Enclose the underside of a small video camera that hangs below a toy quadcopter. The upper half of the housing ends in a flat seam, 19.1 mm wide and 33.7 mm long with 2.45 mm corners, and the ground is 20.6 mm below that. Centred on the seam are a 6 mm lens barrel at the front, an 11 x 0.8 mm memory card at the back, and a flat row of three 0.6 mm leads at 1.25 mm pitch on the right, 11 mm behind the front. The camera's board has its underside 1.8 mm below the seam, and its sensor block reaches 3.8 mm below. Two 1.4 mm screws, with heads 2.7 mm across and 1.16 mm high, come from below, 14 mm behind the front and 4.4 mm either side of the middle, through the board into the upper half, whose two bosses reach 1 mm below the seam to the top of the 0.8 mm board. The part must clamp the board and keep grass and knocks off it; 100,000 a year.

Everything that leaves the camera lies on the seam, so each opening can be half in this piece and half in the other. The lens, the card slot and the lead notch are then open-edged cuts, and the mould needs no slides.

The case is a tray 5 mm deep with walls of about 1 mm. That leaves 0.2 mm under the sensor block and keeps the case 15.6 mm off the floor. Its sides lean in slightly toward the bottom for release.

Two hollow posts, 5.1 mm across, rise to the board and clamp it against the upper half when the screws are driven. The screw heads sit inside the posts, in 3.1 mm wells, so nothing sticks out below to catch on grass. Each well ends in 1 mm of plastic under the board.

Moulded ABS is tough enough for knocks at this size and holds the flat rim that the seam needs.

CAD program (CadQuery, mm):

```python
"""Camera case, as it hangs: z = 0 is the ground and the seam is at z = 20.6. The front faces -y, 11 from the origin, and the right is -x."""

import math
import cadquery as cq

WALL = 1.0
DRAFT = 1  # degrees, on the posts and their wells
CLEAR = 1.6
WELL = 3.1
CAMERA_HALF, CAMERA_Y, CAMERA_Z, CAMERA_SPLIT = 9.7, (-11, 23), 15.6, 20.6
MODULE_Z = 18.8
CAMERA_SCREW = (4.4, 3)
BARREL_D = 6
SIDES = (1, -1)

CAMERA_SCREWS = [(s * CAMERA_SCREW[0], CAMERA_SCREW[1]) for s in SIDES]


def posts(d, z0, z1, draft=DRAFT):
    """Round bosses or core pins at the screws, d across at z1, that grow toward z0 by their draft."""
    height = z1 - z0
    return (
        cq.Workplane("XY", origin=(0, 0, z0))
        .pushPoints(CAMERA_SCREWS)
        .circle(d / 2 + height * math.tan(math.radians(draft)))
        .extrude(height, taper=draft)
    )


def camera_plan(inset):
    return (
        cq.Sketch()
        .rect(2 * (CAMERA_HALF - inset), CAMERA_Y[1] - CAMERA_Y[0] - 2 * inset)
        .vertices()
        .fillet(2.6 - inset)
    )


def camera_block(z, inset, seam_inset):
    """A drafted block from z up to the seam."""
    seam = camera_plan(seam_inset).moved(cq.Location((0, 0, CAMERA_SPLIT - z)))
    return (
        cq.Workplane("XY", origin=(0, sum(CAMERA_Y) / 2, z))
        .placeSketch(camera_plan(inset), seam)
        .loft()
    )


def camera_openings():
    """Lens, card slot and cable notch, on the seam of the camera's case."""
    lens = (
        cq.Workplane("XZ", origin=(0, CAMERA_Y[0], CAMERA_SPLIT))
        .circle(BARREL_D / 2 + 0.15)
        .extrude(2, both=True)
    )
    card = cq.Workplane("XY", origin=(0, CAMERA_Y[1], CAMERA_SPLIT)).box(11.8, 4, 1.6)
    cable = cq.Workplane("XY", origin=(-CAMERA_HALF, 0, CAMERA_SPLIT)).box(4, 3.8, 1.2)
    return lens.union(card).union(cable)


def make_camera_case():
    return (
        camera_block(CAMERA_Z, 0.4, 0.15)
        .cut(camera_block(CAMERA_Z + WALL, 0.37 + WALL, 0.15 + WALL))
        .union(posts(WELL + 2 * WALL, CAMERA_Z + 0.5, MODULE_Z))
        .cut(posts(WELL, CAMERA_Z - 1, MODULE_Z - WALL))
        .cut(posts(CLEAR, CAMERA_Z, CAMERA_SPLIT, 0))
        .cut(camera_openings())
    )


result = make_camera_case()
```
